The tray holds the wet stack of a toy's metal-air cell and slides by hand into a channel 22.4 mm wide and 22.2 mm deep. Datum is the middle of its lower leading edge, y toward the hand: the channel's floor is at z −0.1, with an air window 14 mm wide from y 7.3 to 19.3, and lips reach in to x ±10 at z 5.55. The stack is an 18 × 15.4 mm air electrode that breathes from below, fabric of 19 × 15.9 mm and a metal plate, with 5 mm tabs side by side that reach forward to y 1.5; sprung contacts 4 mm wide at x ±3 land on their tops, at z 1.3 (right) and 2.5 (left), with about 1.3 N each. A cover 19.4 mm wide and 1.1 mm thick sits at z 3.5, with toes in front and side arms that spring at y 20. Under it a sponge 1.5 mm thick, squeezed to 1 mm, presses the stack together. It must not go in upside down. Brine is present; 100,000 a year.

Brine rules out bare metal, so the tray is moulded in ABS, 22 mm wide and 5.4 mm high, with 0.2 mm of play each side.

- **Air:** the 1 mm floor has eight slots of 6.2 × 1.7 mm, together 84 mm², under the electrode.
- **Tabs:** a 1.1 mm wall parts them so that they cannot touch, and a ledge carries the higher one. The front bar is cut low before each tab, with a 30° slope on which the contacts ride up.
- **Cover:** two lugs hold its toes and two 0.5 mm barbs its arms. The barbs slope both ways, so the cover comes off again. Windows in the floor let the mould reach under lugs and barbs.
- **Key:** the lugs stand 1 mm above the tray and pass between the lips. Upside down they ride on the floor and lift the tray against the lips, which leave only 0.25 mm.
- **Grip:** behind the channel the tray widens to 24 mm, with a finger slot 18 mm long.

CAD program (CadQuery, mm):

```python
"""Cell tray. Upside down, the two lugs at its nose ride on the bay's floor, and the lips refuse it at the mouth."""

import math
import cadquery as cq

WALL = 1.2
THIN = 1.1                          # inner walls
DRAFT = 1
PLAY = 0.1                          # running gap a side
BARB = 0.5
RAMP = 30                           # of all that guides the cell in
CELL_W, CELL_LENGTH, CELL_H, CELL_FLOOR, GRIP_W, GRIP_Y, GRIP_R = 22, 29, 5.4, 1, 24, 22.4, 24
STACK_Y = (6.6, 22)
TAB_X = (0.7, 5.7)
CATHODE_T = 0.5
MESH_T = 0.3
FABRIC_T = 0.5
ANODE_T = 0.5
COVER_T = 1.1
COVER_Z = 3.5
CLIP_Y = 20
CLIP_SLOPE = 30
TOE_X, TOE_Y, KEY = (6.3, 8.5), 2.5, 1      # two lugs over the cover's toes; they stand proud of the tray as its key
NOSE = 0.5                                  # height of the chamfers at the tray's nose
ANODE_Z = CELL_FLOOR + CATHODE_T + FABRIC_T
TAB_Z = {-1: CELL_FLOOR + MESH_T, 1: ANODE_Z + ANODE_T}         # the cathode's tab is on the right, the anode's on the left
NOSE_LENGTH = NOSE / math.tan(math.radians(RAMP))


def rounded(width, length, radius):
    """A rounded rectangle, centred in x, that starts at y = 0."""
    return cq.Sketch().push([(0, length / 2)]).rect(width, length).reset().vertices().fillet(radius)


def block(x, y, z):
    """A box between two x, two y and two z."""
    size = [abs(b - a) for a, b in (x, y, z)]
    return cq.Workplane(origin=(min(x), min(y), min(z))).box(*size, centered=False)


def both_sides(shape):
    return shape.mirror("YZ", union=True)


def wedge(y, z, way):
    """The wedge that a lead-in takes off, right across: its slope starts at y and z, and runs to the rear (1) or front (-1), up (1) or down (-1)."""
    run, rise = 4 * way[0], 4 * way[1] * math.tan(math.radians(RAMP))
    corners = [(y, z), (y + run, z), (y + run, z + rise)]
    return cq.Workplane("YZ", origin=(-GRIP_W, 0, 0)).polyline(corners).close().extrude(2 * GRIP_W)


inner, ahead = CELL_W / 2 - WALL, STACK_Y[0] - 0.4

tray = cq.Workplane().placeSketch(rounded(CELL_W, GRIP_Y + 3, 2.5)).extrude(CELL_H, taper=DRAFT)
tray = tray.union(
    cq.Workplane(origin=(0, GRIP_Y, 0))
    .placeSketch(rounded(GRIP_W, CELL_LENGTH - GRIP_Y + 2, 0.8))
    .extrude(CELL_H, taper=DRAFT)
)
grip_top = GRIP_R - 0.1
grip = cq.Solid.makeCone(
    grip_top + CELL_H * math.tan(math.radians(DRAFT)), grip_top, CELL_H,
    cq.Vector(0, CELL_LENGTH - GRIP_R, 0), cq.Vector(0, 0, 1),
)
tray = tray.intersect(cq.Workplane(obj=grip).union(block((-15, 15), (-1, GRIP_Y), (0, CELL_H))))

tray = tray.cut(
    cq.Workplane(origin=(0, WALL, CELL_H))
    .placeSketch(rounded(2 * inner, GRIP_Y - WALL, 1.2))
    .extrude(CELL_FLOOR - CELL_H, taper=DRAFT)
)
tray = tray.cut(        # finger slot
    cq.Workplane(origin=(0, GRIP_Y + WALL + 1.4, CELL_H))
    .slot2D(GRIP_W - 6, 2.8)
    .extrude(-CELL_H, taper=DRAFT)
)
tray = tray.cut(        # air slots
    cq.Workplane(origin=(0, sum(STACK_Y) / 2, 0))
    .rarray(7.6, 3, 2, 4)
    .rect(6.2, 1.7)
    .extrude(CELL_FLOOR)
)

tray = tray.union(block((-THIN / 2, THIN / 2), (0.5, ahead), (0.5, COVER_Z)))      # parts the two tabs
tray = tray.union(block((0, TAB_X[1] + 0.5), (0.5, ahead), (0.5, ANODE_Z)))        # bears the anode's tab
tray = tray.union(both_sides(block((TAB_X[1] + 0.2, inner + 0.5), (ahead - THIN, ahead), (0.5, COVER_Z))))

for side in (1, -1):        # the front bar is low where a contact rides over it
    across, bar = (side * THIN / 2, side * (TAB_X[1] + 0.2)), TAB_Z[side] + 0.25
    tray = tray.cut(block(across, (-1, WALL + 0.2), (bar, CELL_H)))
    tray = tray.cut(wedge(NOSE_LENGTH, bar, (-1, -1)).intersect(block(across, (-1, WALL), (0, CELL_H))))
tray = tray.cut(wedge(NOSE_LENGTH, 0, (-1, 1)))

tray = tray.union(both_sides(block(TOE_X, (2 * PLAY, TOE_Y), (COVER_Z + COVER_T + PLAY / 2, CELL_H + KEY))))
tray = tray.cut(both_sides(block(TOE_X, (WALL + PLAY, TOE_Y + 0.4), (0, CELL_FLOOR))))      # windows under the lugs, which also drain
tray = tray.cut(block((-THIN / 2, THIN / 2), (-1, WALL + 0.2), (COVER_Z, CELL_H)))
tray = tray.cut(block((-2.6, 2.6), (GRIP_Y - 1, GRIP_Y + 2), (COVER_Z, CELL_H)))

# barbs over the cover's arms, ramped both ways, and the windows under them
apex = COVER_Z + COVER_T
foot = apex - (BARB + 0.3) * math.tan(math.radians(CLIP_SLOPE))
barb = (
    cq.Workplane("XZ", origin=(0, CLIP_Y, 0))
    .polyline([(inner + 0.3, foot), (inner + 0.3, CELL_H), (inner, CELL_H), (inner - BARB, apex)])
    .close()
    .extrude(1, both=True)
)
tray = tray.union(both_sides(barb))
tray = tray.cut(both_sides(block((inner - THIN, inner - 0.04), (CLIP_Y - 1.4, CLIP_Y + 1.4), (0, CELL_FLOOR))))

result = tray
```
